Please design the output member of a servo, from its last gear mesh to the user's horn. Heights are along its axis from the top of the lower bearing.

- Bearings 6 x 13 x 3.5: lower from -3.5 to 0, upper from 10.5 to 14.0.
- Driving pinion: 10 teeth, module 0.5, 20 degrees, shift +0.7, tips 6.55, centres 10.9, teeth from 2.74 to 7.74. Ratio 3.3.
- The pinion's axis also carries wheels of radius 7.35 (0.32 to 1.12) and 7.42 (7.74 to 10.24).
- Case walls 8.8 from the axis; a sill reaches up to 2.6.
- O-ring on a 6 mm shaft, 14.2 to 15.1.
- Horn: 25-tooth servo spline, 5.92 across, from 15.6 to 19.6, with an M3 screw.
- An encoder magnet, 4 x 2, has its lower face at -6.2.

It stalls at 4.41 N m with 176 N sideways at 17.6, and turns both ways in grease. Yearly need: 5,000.

One piece avoids a joint that would have to pass 4.41 N m inside a 6 mm shaft. The teeth take 4.41 / 0.00825 = 535 N, so I choose 16MnCr5: turned, spline milled, wheel hobbed, case-hardened, then the journals ground.

The ratio gives 33 teeth. The centres leave a shift of -0.385, so the wheel is 17.1 mm over the tips and clears the walls by 0.24 mm. Its face runs from 2.8 to 7.5 mm, above the sill and below the upper wheel.

A 6.6 mm collar from 0 to 10.4 mm stands between the inner rings with 0.1 mm of end play. It clears the upper wheel by about 0.15 mm, at the fillet beside the teeth. The journals are 5.99 mm, so the upper bearing slides off by hand.

The weakest section is the spline's 5.3 mm root round the M3 thread: 16 x 4,410 x 5.3 / (3.14 x (5.3^4 - 3^4)) = 168 MPa in shear. The foot ends at -5.2 mm with a seat 1 mm deep, so half of the magnet stands clear of the steel.

The part in FreeCAD (millimetres):

```python
"""Output gear. Wheel, shaft and spline in one. The origin lies on the lower bearing."""

import math
import FreeCAD as App
import Part
from FreeCAD import Vector

COVER_H, MIDDLE_H, TOP_H = 6.5, 18.2, 12.6
BOSS_H = 1
LEAD_IN = 0.3
STAGE_4 = dict(module=0.5, pinion=10, wheel=33, centres=10.9, shift=0.7, backlash=0.02)
PRESSURE_ANGLE = 20
WHEEL_4_T = 4.7
SPLINE_TEETH, SPLINE_D, SPLINE_ROOT_D, SPLINE_LAND = 25, 5.92, 5.3, 0.16  # 25T servo spline, with grooves of 90 degrees
SPLINE_PROUD, SPLINE_CHAMFER, HORN_SINK_D = 4, 0.5, 3.8
HORN_THREAD, HORN_THREAD_DEPTH, HORN_TAP_D, HORN_DRILL_DEPTH = 3, 6, 2.5, 8  # M3 for the horn's screw
FOOT_L, NECK_L, COLLAR_D, COLLAR_L, COLLAR_R = 5.2, 2.8, 6.6, 2.9, 0.4  # 0.1 of end play between the bearings
MAGNET_SEAT_D = 4.1
MAGNET_SEAT_DEPTH = 1
JOURNAL_D = 5.99
UPPER_SEAT_DEPTH = 3.2
RING_RELIEF_DEPTH = 0.2
SHAFT_SEAL_GROOVE_W = 0.9
GEAR_ROOM_DEPTH = 8.8
DECK_SINK = 2
MIDDLE_Z = COVER_H
TOP_Z = MIDDLE_Z + MIDDLE_H
DECK_H = MIDDLE_H - DECK_SINK
DECK_Z = MIDDLE_Z + DECK_H
CEILING_Z = TOP_Z + GEAR_ROOM_DEPTH
TIP_Z = TOP_Z + TOP_H + BOSS_H + SPLINE_PROUD
SEAL_TOP_Z = CEILING_Z + UPPER_SEAT_DEPTH + RING_RELIEF_DEPTH + SHAFT_SEAL_GROOVE_W
OUTPUT_L = TIP_Z - DECK_Z
SPLINE_L = TIP_Z - SEAL_TOP_Z


def polar(radius, angle, z=0):
    return Vector(radius * math.cos(angle), radius * math.sin(angle), z)


def involute(angle):
    return math.tan(angle) - angle


def gear_of(stage, teeth, shift):
    m = stage["module"]
    return m, teeth, shift, m * (teeth + 2 + 2 * shift), m * (teeth - 2.5 + 2 * shift), stage["backlash"] / 2


def wheel(stage):
    """The wheel takes the shift that the centres leave for it."""
    angle, teeth = math.radians(PRESSURE_ANGLE), stage["pinion"] + stage["wheel"]
    working = math.acos(stage["module"] * teeth / 2 * math.cos(angle) / stage["centres"])
    both = teeth * (involute(working) - involute(angle)) / (2 * math.tan(angle))
    return gear_of(stage, stage["wheel"], round(both - stage["shift"], 3))


def toothed(gear, z=0):
    """An involute outline with a tooth on +x."""
    module, teeth, shift, tip_d, root_d, thinning = gear
    angle, pitch_r = math.radians(PRESSURE_ANGLE), module * teeth / 2
    base_r, root_r, tip_r = pitch_r * math.cos(angle), root_d / 2, tip_d / 2
    thickness = module * (math.pi / 2 + 2 * shift * math.tan(angle)) - thinning

    def half(r):
        return thickness / (2 * pitch_r) + involute(angle) - involute(math.acos(min(1, base_r / r)))

    def spline(points):
        curve = Part.BSplineCurve()
        curve.interpolate(points)
        return curve.toShape()

    flank = [root_r + (tip_r - root_r) * k / 5 for k in range(6)]
    step = 2 * math.pi / teeth
    edges = []
    for at in (k * step for k in range(teeth)):
        edges.append(spline([polar(r, at - half(r), z) for r in flank]))
        edges.append(Part.Arc(*[polar(tip_r, at + side * half(tip_r), z) for side in (-1, 0, 1)]).toShape())
        edges.append(spline([polar(r, at + half(r), z) for r in reversed(flank)]))
        edges.append(Part.Arc(*[polar(root_r, at + turn, z) for turn in (half(root_r), step / 2, step - half(root_r))]).toShape())
    return Part.Face(Part.Wire(edges))


def spline_outline(z=0):
    """The serration, with a tooth toward -y."""
    step, land = 2 * math.pi / SPLINE_TEETH, SPLINE_LAND / SPLINE_D
    tooth = [(SPLINE_ROOT_D, -step / 2), (SPLINE_D, -land), (SPLINE_D, land)]
    points = [polar(d / 2, k * step + turn - math.pi / 2, z) for k in range(SPLINE_TEETH) for d, turn in tooth]
    return Part.Face(Part.makePolygon(points + points[:1]))


def section(*points):
    """Half a round piece's section from its points (radius, height)."""
    corners = [Vector(r, 0, z) for r, z in points]
    return Part.Face(Part.makePolygon(corners + corners[:1]))


def ring_section(d, z, size):
    """What a chamfer takes off the upper outer edge, at diameter d and height z; a negative size, off the lower one."""
    return section((d / 2 - abs(size), z), (d / 2 + abs(size), z - 2 * size), (d / 2 + abs(size), z))


def revolved(face):
    return face.revolve(Vector(0, 0, 0), Vector(0, 0, 1), 360)


journal, collar, foot = JOURNAL_D / 2, COLLAR_D / 2, -FOOT_L
wheel_top, spline_from = NECK_L + WHEEL_4_T, OUTPUT_L - SPLINE_L
collar_top = wheel_top + COLLAR_L

# wheel, foot, neck, collar and upper journal
gear = toothed(wheel(STAGE_4), NECK_L).extrude(Vector(0, 0, WHEEL_4_T))
gear = gear.fuse(revolved(section(
    (0, foot), (journal - LEAD_IN, foot), (journal, foot + LEAD_IN), (journal, 0), (collar, 0),
    (collar, collar_top), (journal, collar_top), (journal, spline_from), (0, spline_from))))
for z in (NECK_L, wheel_top):
    corner = [e for e in gear.Edges
              if isinstance(e.Curve, Part.Circle) and abs(e.Curve.Radius - collar) < 1e-4
              and abs(e.BoundBox.ZMin - z) < 1e-3 and abs(e.BoundBox.ZMax - z) < 1e-3]
    gear = gear.makeFillet(COLLAR_R, corner)

serration = spline_outline(spline_from).extrude(Vector(0, 0, SPLINE_L))
serration = serration.cut(revolved(ring_section(SPLINE_D, OUTPUT_L, SPLINE_CHAMFER)))
gear = gear.fuse(serration)

# the horn's screw hole
sink = HORN_SINK_D / 2
gear = gear.cut(Part.makeCylinder(HORN_THREAD / 2, HORN_THREAD_DEPTH, Vector(0, 0, OUTPUT_L - HORN_THREAD_DEPTH)))
gear = gear.cut(Part.makeCone(0, sink, sink, Vector(0, 0, OUTPUT_L - sink)))
gear = gear.cut(Part.makeCylinder(HORN_TAP_D / 2, HORN_DRILL_DEPTH, Vector(0, 0, OUTPUT_L - HORN_DRILL_DEPTH)))
# the magnet's seat
gear = gear.cut(Part.makeCylinder(MAGNET_SEAT_D / 2, MAGNET_SEAT_DEPTH, Vector(0, 0, foot)))

result = gear
Part.show(result)
```
